Three 6 mm copper pipes of a helium compressor end at the thick steel heads of its pressure vessels. Each needs a short connecting piece between head and pipe.
- Datum: the head's outer face, on the port's axis.
- Head, 25 mm thick: socket 6.1 in diameter and 10 deep, then a 4 mm hole. Two of the ports lie in flat tops, the third in a head's round rim, 114.3 in diameter.
- Pipe: 6 mm outside, 4.4 mm inside, square to the face. Its end lies 5 mm outside the face.
- The piece joins the head before painting. Two of the three pipes are joined by torch afterwards, and the paint round them must survive.
- Helium with traces of polyglycol oil, 20 bar in service, 35 bar in the pressure test. The joints must be leak-tight for good.
- Quantity: 900 a year, three in each machine.

A pipe brazed straight into the head would need 25 mm of steel brought to brazing heat, and that would burn the paint. The stub moves the joint outward, so the torch heats only a 10 mm steel sleeve.

It is turned from S235 bar, which welds readily to the head. A 6 mm spigot, 4 mm long, centres it in the head's socket, and the shoulder of 10 mm gives the weld its edge. On the round rim the flat shoulder stands off by 0.2 mm at two sides, which the weld fills. Above the face come 5 mm of neck and then a socket 10 mm deep, 15 mm in all. The neck's floor stops the pipe at the required 5 mm.

The socket is 6.1 mm wide, which leaves 0.05 mm all round for the solder to creep in. Its wall is 1.95 mm, so the pressure test stresses it by only 3.5 × 6.1 / (2 × 1.95) = 5.5 MPa. The 4 mm bore matches the hole in the head.

The model, in CadQuery:

```python
"""Small stub."""

import cadquery as cq

BOSS_SPIGOT = 4
SOCKET = 10
BRAZE_PLAY = 0.1
HEAD_STUB_H = 15
SMALL_STUB = (10, 6, 6)


def port_bore(tube):
    return max(tube - 2, 2.5)


def head_stub(outside, spigot, tube):
    """Welded into the bare head, so that a pipe is brazed on later while head and paint stay cool. It is masked, and painted after the leak test."""
    return (
        cq.Workplane("XY")
        .circle(outside / 2)
        .extrude(HEAD_STUB_H)
        .faces("<Z")
        .workplane()
        .circle(spigot / 2)
        .extrude(BOSS_SPIGOT)
        .faces(">Z")
        .workplane()
        .cboreHole(port_bore(tube), tube + BRAZE_PLAY, SOCKET)
    )


result = head_stub(*SMALL_STUB)
```
